Design the soft half of a three-finger gripper: one piece that encloses the air chamber, moves the fingers and touches the work. Heights are from the fingertips, z = 0, on the axis.

It mounts on a rigid cap:
- 56 mm shoulder at z = 54;
- 45 mm neck down to z = 47;
- 51 mm barb from z = 47 to 46;
- nose tapering to 47 mm at z = 43;
- three slots, 4.2 mm wide, through the nose from z = 43 to 46, at −90°, 30° and 150°, one above each finger;
- a dish in the nose, 45 mm across and 13 mm deep, with the air port at its top.

Vacuum of −0.6 bar (−0.7 at most) must close the fingers on parts of 18 to 36 mm weighing 0.15 kg. Venting reopens them, and +0.3 bar spreads them. Proof is +0.5 bar. It must go on and come off by hand, without glue, and survive washing. We build 3,000 a year.

One piece has to be chamber, hinge, spring and finger, so it is silicone of 60 Shore A, compression moulded.

The chamber is a cup with a 51 mm bore and a 2.5 mm wall. Its floor is 2 mm thick and bulges down 6 mm. Vacuum draws it up toward the dish, and the fingers on its rim tilt inward. The floor is thinner than the wall so that it moves first.

The fingers are solid and 18 mm wide. Their ribs stand on a 42 mm circle, which clears a 36 mm part, and at 23.5° of tilt they enclose 14.6 mm. Three ribs at 2 mm pitch do the gripping.

At the mouth, a bead of 44 mm bore stretches onto the 45 mm neck and latches behind the barb. The rim is cored out 4.5 mm deep to even the walls. Three 4 mm keys fit the slots; their undersides are ramped so that they strip off the mould's core.

Grip force and life remain to be tested.

The model, in build123d:

```python
"""Body. Origin: on the axis, level with the fingertips."""

import math
from build123d import *

HEIGHT = 64
OUTER_D = 56  # cap and cup are flush
CAP_H = 10
SPIGOT_H = 11
GROOVE_W = 7
BARB_LAND = 1
DOME_H = 6
BORE_D = 51  # leaves a wall thin enough to tilt with the floor and to strip off the mould's core
FLOOR_T, FLOOR_FILLET = 2, 2  # thinner than the wall, so that it moves first
BEAD_D, BEAD_H = 44, 6.5
BEAD_RAMP = 0.3  # the underside falls toward the wall and draws the rim up to the shoulder
BEAD_FILLET = 0.5
MOUTH_D, MOUTH_H = 48, 5  # the bead's lead-in
LIP_T, RECESS_W, RECESS_DEPTH = 1.7, 1.2, 4.5  # the rim is cored out behind its outer lip, for even walls
KEY_W, KEY_DEPTH, KEY_RAMP = 4, 3.5, 2.5
KEY_LEAD = 0.5
KEY_HEADROOM = 1  # the key rises as the vacuum shortens the wall
FINGER_COUNT, FIRST_FINGER = 3, -90
FINGER_L, FINGER_W, TIP_T = 36, 18, 7
KNEE_DROP, KNEE_PROUD = 8, 1  # the crease on the back, from the cup's edge
HOLLOW_Z, HOLLOW_DEPTH = 17, 2.1  # the inner face, behind the ribs' crests
ROOT_T, ROOT_SINK = 8, 1  # the root, where it ends inside the floor
RIB_COUNT, RIB_PITCH, RIB_R = 3, 2, 0.6
EDGE_ROUND = 0.5  # along the sides and the root of the inner face
OUTER_R = OUTER_D / 2
SEAM_Z = HEIGHT - CAP_H
KNEE_Z = FINGER_L - KNEE_DROP
DOME_Z = FINGER_L - DOME_H
DOME_R = (OUTER_R**2 + DOME_H**2) / (2 * DOME_H)
GRIP_R = OUTER_R - TIP_T
SLOT_DEPTH = SPIGOT_H - GROOVE_W - BARB_LAND  # up to the barb's land
FINGER_ANGLES = [FIRST_FINGER + k * 360 / FINGER_COUNT for k in range(FINGER_COUNT)]


def corner(sketch, r, z):
    """The corner of a half section that lies at radius r and height z."""
    return sketch.vertices().sort_by_distance((r, z, 0))[0]


def dome_z(r, depth=0):
    """The height of the floor at radius r, that deep inside its outer face."""
    return DOME_Z + DOME_R - math.sqrt((DOME_R - depth) ** 2 - r**2)


def on_finger(angle, out, across, z=0):
    """A point so far out along the finger at that angle, and so far across it."""
    return Vector(out, across, z).rotate(Axis.Z, angle)


bore_r, bead_r = BORE_D / 2, BEAD_D / 2
bead_tip, bead_root = (bead_r, SEAM_Z - BEAD_H), (bore_r, SEAM_Z - BEAD_H - BEAD_RAMP)
key_r, key_foot = bore_r - KEY_DEPTH, SEAM_Z - SPIGOT_H
key_top, mid_wall = key_foot + SLOT_DEPTH - KEY_HEADROOM, (bore_r + OUTER_R) / 2
cup_edge = (OUTER_R, FINGER_L)
floor_edge = (bore_r, dome_z(bore_r, FLOOR_T))
rib_root_r = GRIP_R + RIB_R
ribs_end = (rib_root_r, (RIB_COUNT - 1) * RIB_PITCH + 2 * RIB_R)
root = (OUTER_R - ROOT_T, FINGER_L - ROOT_SINK)

with BuildPart() as body:
    # The fingers' section with its ribs, turned into a ring
    with BuildSketch(Plane.XZ):
        with BuildLine():
            Polyline(root, cup_edge, (OUTER_R + KNEE_PROUD, KNEE_Z), (OUTER_R, 0), (rib_root_r, 0), ribs_end)
            ThreePointArc(ribs_end, (GRIP_R + HOLLOW_DEPTH, HOLLOW_Z), root)
        make_face()
        with Locations(*[(rib_root_r, RIB_R + k * RIB_PITCH) for k in range(RIB_COUNT)]):
            Circle(RIB_R)
    revolve(axis=Axis.Z)

    # Three fingers with parallel sides are kept of the ring
    with BuildSketch():
        with PolarLocations(OUTER_R - TIP_T / 2, FINGER_COUNT, FIRST_FINGER):
            Rectangle(3 * TIP_T, FINGER_W)
    extrude(amount=FINGER_L, mode=Mode.INTERSECT)

    # Cup: domed floor, wall, bead and cored rim
    with BuildSketch(Plane.XZ) as section:
        with BuildLine():
            TangentArc((0, DOME_Z), cup_edge, tangent=(1, 0))
            Polyline(cup_edge, (OUTER_R, SEAM_Z), (MOUTH_D / 2, SEAM_Z), (bead_r, SEAM_Z - MOUTH_H), bead_tip, bead_root, floor_edge)
            TangentArc((0, DOME_Z + FLOOR_T), floor_edge, tangent=(1, 0))
            Line((0, DOME_Z + FLOOR_T), (0, DOME_Z))
        make_face()
        fillet(corner(section, *floor_edge), FLOOR_FILLET)
        fillet([corner(section, *bead_tip), corner(section, *bead_root)], BEAD_FILLET)
        with Locations((OUTER_R - LIP_T - RECESS_W / 2, SEAM_Z)):
            SlotOverall(2 * RECESS_DEPTH, RECESS_W, rotation=90, mode=Mode.SUBTRACT)
    revolve(axis=Axis.Z)

    # Each finger's hollow is blended into its sides and into the dome
    for angle in FINGER_ANGLES:
        hollow = body.faces().sort_by_distance(on_finger(angle, GRIP_R + HOLLOW_DEPTH, 0, HOLLOW_Z))[0]
        fillet(hollow.edges().sort_by(Axis.Z)[1:], EDGE_ROUND)

    # Keys, with a lead-in along their sides and a ramp below that strips off the mould's core
    with BuildPart(mode=Mode.PRIVATE) as key:
        with BuildSketch(Plane.XZ):
            Polygon((mid_wall, key_top), (key_r, key_top), (key_r, key_foot), (mid_wall, key_foot - KEY_RAMP), align=None)
        extrude(amount=KEY_W / 2, both=True)
        chamfer(key.edges().filter_by(Axis.X) + key.edges().filter_by(Axis.Z).group_by(Axis.X)[0], KEY_LEAD)
    with PolarLocations(0, FINGER_COUNT, FIRST_FINGER):
        add(key.part)

result = body.part
```
